This plate stands at each end of a plotter's moving bridge and joins the bridge's beam to the wheels that roll on a side rail. One design must serve both ends; 4,000 a year.

Datum: the rail's middle, x along the rail, y up. The rail's centre plane is 12.5 mm inboard of the plate, and the table is 35 mm below.

- Wheel axles: M5 at (±27, 16); eccentrics with 7.9 spigots at (±26.2, −16)
- NEMA 17 motor outboard, centre (0, 30): pilot 22, four M3 on a 31 square
- Beam, 20 x 20, centre (−6, 74): one M5 screw, two 2 mm dowels at 7.5 to either side and 7.5 below
- Belt 6 x 1.4 passing out 7.7 above the beam's centre, with M3 screws 7 to either side
- A 2.4 mm motor lead at (−15.5, 74); a 6.5 mm cable tied at (15, 78)

Worst load: 97 N up at the beam.

All the interfaces lie in one plane, so a flat 3 mm aluminium plate takes them. It is laser-cut, which puts every axle, motor and belt opening in one accurate outline; only the beam's dowel holes are drilled, in a jig, because they set the bridge's angle.

The foot is 68 x 46 and surrounds the four axles. Above it a post about 48 wide carries the motor and narrows toward the beam. The weakest section is beside the 22.3 pilot hole, where 25.7 mm of width remains. Lifting puts 97 N there at 14 mm from the rail's centre plane, measured to the middle of the plate's thickness: 1,358 / (25.7 × 3²/6) = 35 MPa.

The spigot holes are 8.1, so the eccentrics turn freely until clamped. A notch open to the rear edge lets the motor lead be laid in with its plug already on. Two 3.2 holes take the cable tie. Every plate has the belt's screw holes and the tie holes, though only one end uses them, so one part fits both.

The model, in CadQuery:

```python
"""Side plate."""

import cadquery as cq

DOWEL_CORNER = 7.5
DOWEL_HOLE = 2.1
DOWELS_AT = [(-DOWEL_CORNER, -DOWEL_CORNER), (DOWEL_CORNER, -DOWEL_CORNER)]
PLATE, PLATE_HALF, PLATE_LOW, PLATE_R = 3, 34, 23, 6
AXLE_X = 27
AXLE_Y = 16
M5_HOLE = 5.3
WHEEL_D = 15.2
THROW = 0.8
SPIGOT_HOLE = 8.1
MOTOR_HOLES = 31
MOTOR_UP = 30
PILOT_HOLE = 22.3
M3_HOLE = 3.4
BELT_BACK = 0.63
BELT_TOOTH = 0.75
BELT_TOP = AXLE_Y - WHEEL_D / 2 - 0.03  # the belt's back, above the middle of its rail
BELT_MID = BELT_TOP - (BELT_BACK + BELT_TOOTH) / 2
PLATE_WINDOW = (6.4, 2.2)
JACK_SPAN = 14
JACK_HOLE = 3.2
BEAM_BACK = 6
BEAM_UP = 74
POST_FRONT, POST_REAR, POST_TOP_REAR, POST_TOP = 25, 23, 18, BEAM_UP + 12.5
LEAD_BACK = 9.5
LEAD_NOTCH = 4
LOOM = 6.5
TIE = 1
TIE_HOLE = 3.2
TIE_SPAN = LOOM + TIE
BRIDGE_TIE = (15, 78)
NECK_HALF = 22


def pair(x, y, span):
    """Two points side by side, about a middle."""
    return [(x - span / 2, y), (x + span / 2, y)]


def truck_plate(upper, radius, lower_hole=SPIGOT_HOLE):
    """A plate round the four axles, with the outline that rises above them."""
    lower = [(-PLATE_HALF, PLATE_LOW), (-PLATE_HALF, -PLATE_LOW), (PLATE_HALF, -PLATE_LOW), (PLATE_HALF, PLATE_LOW)]
    return (
        cq.Workplane("XY")
        .polyline(lower + upper).close()
        .extrude(PLATE)
        .edges("|Z").filter(lambda e: e.Center().y > PLATE_LOW + 1).fillet(radius)
        .edges("|Z").edges("<X or >X").fillet(PLATE_R)
        .faces(">Z").workplane(origin=(0, 0, 0))
        .pushPoints(pair(0, AXLE_Y, 2 * AXLE_X)).hole(M5_HOLE)
        .pushPoints(pair(0, -AXLE_Y, 2 * (AXLE_X - THROW))).hole(lower_hole)
    )


def side_plate():
    step, waist = PLATE_LOW + 6, MOTOR_UP + NECK_HALF
    blank = truck_plate([(POST_FRONT, step), (POST_FRONT, POST_TOP), (-POST_TOP_REAR, POST_TOP),
                         (-POST_TOP_REAR, waist + 10), (-POST_REAR, waist), (-POST_REAR, step)], 2)
    motor_screws = [(x, MOTOR_UP + y) for y in (-MOTOR_HOLES / 2, MOTOR_HOLES / 2)
                    for x in (-MOTOR_HOLES / 2, MOTOR_HOLES / 2)]
    belt_y = BEAM_UP + BELT_MID
    window = (
        cq.Workplane("XY", origin=(-BEAM_BACK, belt_y, 0))
        .rect(*PLATE_WINDOW)
        .extrude(PLATE)
        .edges("|Z").fillet(0.4)
    )
    return (
        blank
        # motor seat
        .pushPoints([(0, MOTOR_UP)]).hole(PILOT_HOLE)
        .pushPoints(motor_screws).hole(M3_HOLE)
        # beam screw
        .pushPoints([(-BEAM_BACK, BEAM_UP)]).hole(M5_HOLE)
        # the belt's window; beside it, the holes that guide a tensioner's jack screws
        .cut(window)
        .pushPoints(pair(-BEAM_BACK, belt_y, JACK_SPAN)).hole(JACK_HOLE)
        # notch for the leads
        .pushPoints([(-BEAM_BACK - LEAD_BACK - LEAD_NOTCH / 2, BEAM_UP)])
        .slot2D(2 * LEAD_NOTCH, LEAD_NOTCH).cutBlind(-PLATE)
        # cable tie
        .pushPoints(pair(*BRIDGE_TIE, TIE_SPAN)).hole(TIE_HOLE)
    )


BEAM_DOWELS_AT = [(x - BEAM_BACK, y + BEAM_UP) for x, y in DOWELS_AT]

result = side_plate().pushPoints(BEAM_DOWELS_AT).hole(DOWEL_HOLE)
```
